Two rollers share one pin on a forklift's carriage, one on each side of the bush that holds it. They run inside a mast rail.

- Bush: 35 mm bore, 25.6 mm long.
- Rollers: 35 mm bore, 29 mm wide, inner ring 54 mm in diameter. Both inner rings are to be clamped against the bush.
- One end is closed by a washer, 48 mm in diameter and 4 mm thick, with an M8 button-head screw.
- The rail's flanges leave 57 mm on either side of the bush's middle for everything.
- Side thrust: up to 38 kN, shared by the two rollers.
- It must come out by hand tools when rollers are changed.
- 600 a year.

Each roller puts about 19 kN on the pin, 14.5 mm outside the bush. That bends it with 276 N m, or 65 MPa at 35 mm diameter. 42CrMo4 carries this with plenty to spare, and its surface stands up to rollers being changed.

A head 48 mm in diameter and 4 mm thick is turned on one end. It bears on the roller's inner ring and stays clear of the parts that turn. It ends 45.8 mm from the middle, inside the 57 mm that the rail allows.

At the other end the shank stops 0.5 mm short of the roller's face. The washer then presses on the ring and not on the pin, and one M8 screw clamps rollers and bush together. Its thread is 15 mm deep.

The shank is 34.98 mm, so it slides through by hand, and a 1 mm chamfer leads it in. The whole pin is turned from one bar.

CAD program (CadQuery, mm):

```python
"""Side roller pin."""

import cadquery as cq

SIDE_ROLLER = (35, 80, 29)
CROSS_T = 25
ECCENTRIC_L = CROSS_T + 0.6
SLIDING_FIT = 0.02
PITCH = {3: 0.5, 4: 0.7, 5: 0.8, 6: 1, 8: 1.25, 10: 1.5, 12: 1.75, 14: 2, 16: 2, 20: 2.5, 24: 1.5, 33: 2}
CORE = {3: 2.5, 4: 3.3, 5: 4.2, 6: 5, 8: 6.8, 10: 8.5, 12: 10.2, 14: 12, 16: 14, 20: 17.5, 24: 22.5, 33: 31}


def turned(*profile):
    """A body of revolution about z, from corners (radius, z)."""
    return cq.Workplane("XZ").polyline(profile).close().revolve(360, (0, 0), (0, 1))


def tapped(z, d, depth, pitches=3):
    """A blind thread up from z, with its core hole some pitches deeper."""
    core, end = CORE[d], z + depth + pitches * PITCH[d]
    return turned(
        (0, z), (d / 2, z), (d / 2, z + depth), (core / 2, z + depth), (core / 2, end), (0, end + 0.3 * core)
    )


r, half = (SIDE_ROLLER[0] - SLIDING_FIT) / 2, ECCENTRIC_L / 2 + SIDE_ROLLER[2]
result = turned(
    (0, 0.5 - half), (r - 1, 0.5 - half), (r, 1.5 - half), (r, half), (24, half), (24, half + 4), (0, half + 4)
).cut(tapped(0.5 - half, 8, 15))
```
